- Takes the drive from a 4 mm motor to the gear on a servo's screw.
- Datum: outer face of the frame's front wall; mm, forward positive.
- Motor shaft: steel, 0.7 in diameter, reaching 3.8. The motor's nose ends at −0.05.
- The motor is pushed in from behind with the pinion already on, through a 2.6 hole in the wall.
- Gear: acetal, 34 teeth, module 0.2, 20°, profile shift −0.3, tips 1.2 modules high. Parallel axis at 4.3; teeth from 0.84 to 1.84. It slides into mesh from the front.
- End float: 0.18 on the screw, down to 0.03 in damp heat; 0.08 on the motor shaft.
- 28,000 rpm loaded, 56,000 free; 0.36 N mm at stall.
- One per servo, 200,000 servos a year.

Centre distance and module leave nine teeth for the pinion. So few teeth are undercut at 20°, so I shift the profile by +0.3, which matches the gear's −0.3. The roots go 0.2 modules deeper than standard to clear the gear's long tips. That still leaves 0.33 mm of nylon between root and bore.

PA6 runs quietly on acetal and stretches over the shaft without splitting. The bore is 0.68 mm with three flats standing 0.025 mm in, which crush and take up tolerance.

The piece is 2.2 mm long, including a 0.3 mm disc at the motor end. Mounted 0.15 mm off the wall, its teeth reach from 0.45 to 2.35 mm. They overlap the gear by 0.39 mm at the rear and 0.51 mm at the front, so end float can't break the mesh. The disc is 2.35 mm across and the tips are 2.32 mm, so both pass the 2.6 mm hole. The free end is chamfered to let the gear in.

The part in CadQuery (millimetres):

```python
"""Pinion. Along z from the disc that faces the motor; the teeth are chamfered at their free end."""

import math
import cadquery as cq

MODULE, PRESSURE_ANGLE = 0.2, 20
PINION_BACKLASH = 0.01
PINION_TEETH = 9
SHIFT = 0.3
DEEPER = 0.2  # modules more on the gear's tips and in the pinion's roots: contact ratio 1.3, and 1.1 in a swollen frame
TOOTH_CHAMFER = 0.12
PINION_L = 2.2
PINION_DISC_D = 2.35
PINION_DISC_L = 0.3
GRIP = 0.02
CRUSH = 0.025  # three flats stand so far into the bore, and take up its tolerance
LEAD_IN = 0.1
SHAFT_D = 0.7


def crush_bore(d, length):
    """Press-fit bore with three flats, one of them on top."""
    flats = (
        cq.Workplane("XY")
        .transformed(rotate=(0, 0, -90))
        .polygon(3, 2 * (d / 2 - CRUSH) / math.cos(math.pi / 3))
        .extrude(length)
    )
    return cq.Workplane("XY").circle(d / 2).extrude(length).intersect(flats)


def toothed(teeth, shift, backlash, addendum=1, dedendum=1.25):
    """Outline of an involute wheel, with a tooth on +x."""
    pitch_r = MODULE * teeth / 2
    alpha = math.radians(PRESSURE_ANGLE)
    base_r, root_r, tip_r = pitch_r * math.cos(alpha), pitch_r - MODULE * (dedendum - shift), pitch_r + MODULE * (addendum + shift)
    thickness = MODULE * (math.pi / 2 + 2 * shift * math.tan(alpha)) - backlash

    def polar(r, angle):
        return r * math.cos(angle), r * math.sin(angle)

    def flank(r, side, tooth):
        roll = math.acos(min(base_r / r, 1))
        angle = 2 * math.pi * tooth / teeth + side * (thickness / 2 / pitch_r + math.tan(alpha) - alpha - math.tan(roll) + roll)
        return polar(r, angle)

    start_r = max(base_r, root_r)
    middle_r = (start_r + tip_r) / 2
    wheel = cq.Workplane("XY").moveTo(*flank(root_r, -1, 0))
    for k in range(teeth):
        if root_r < base_r:
            wheel = wheel.lineTo(*flank(base_r, -1, k))
        wheel = wheel.threePointArc(flank(middle_r, -1, k), flank(tip_r, -1, k))
        wheel = wheel.threePointArc(polar(tip_r, 2 * math.pi * k / teeth), flank(tip_r, 1, k))
        wheel = wheel.threePointArc(flank(middle_r, 1, k), flank(start_r, 1, k))
        if root_r < base_r:
            wheel = wheel.lineTo(*flank(root_r, 1, k))
        wheel = wheel.threePointArc(polar(root_r, 2 * math.pi * (k + 0.5) / teeth), flank(root_r, -1, k + 1))
    return wheel.close()


end_r = MODULE * (PINION_TEETH / 2 + 1 + SHIFT) - TOOTH_CHAMFER
tooth_ends = cq.Workplane(obj=cq.Solid.makeCone(end_r + PINION_L, end_r, PINION_L))
disc = cq.Workplane("XY").circle(PINION_DISC_D / 2).extrude(PINION_DISC_L)
lead_in = cq.Workplane(obj=cq.Solid.makeCone(SHAFT_D / 2 + LEAD_IN / 2, SHAFT_D / 2 - LEAD_IN / 2, LEAD_IN))

result = (
    toothed(PINION_TEETH, SHIFT, PINION_BACKLASH, dedendum=1.25 + DEEPER)
    .extrude(PINION_L)
    .intersect(tooth_ends)
    .union(disc)
    .cut(crush_bore(SHAFT_D - GRIP, PINION_L))
    .cut(lead_in)
)
```
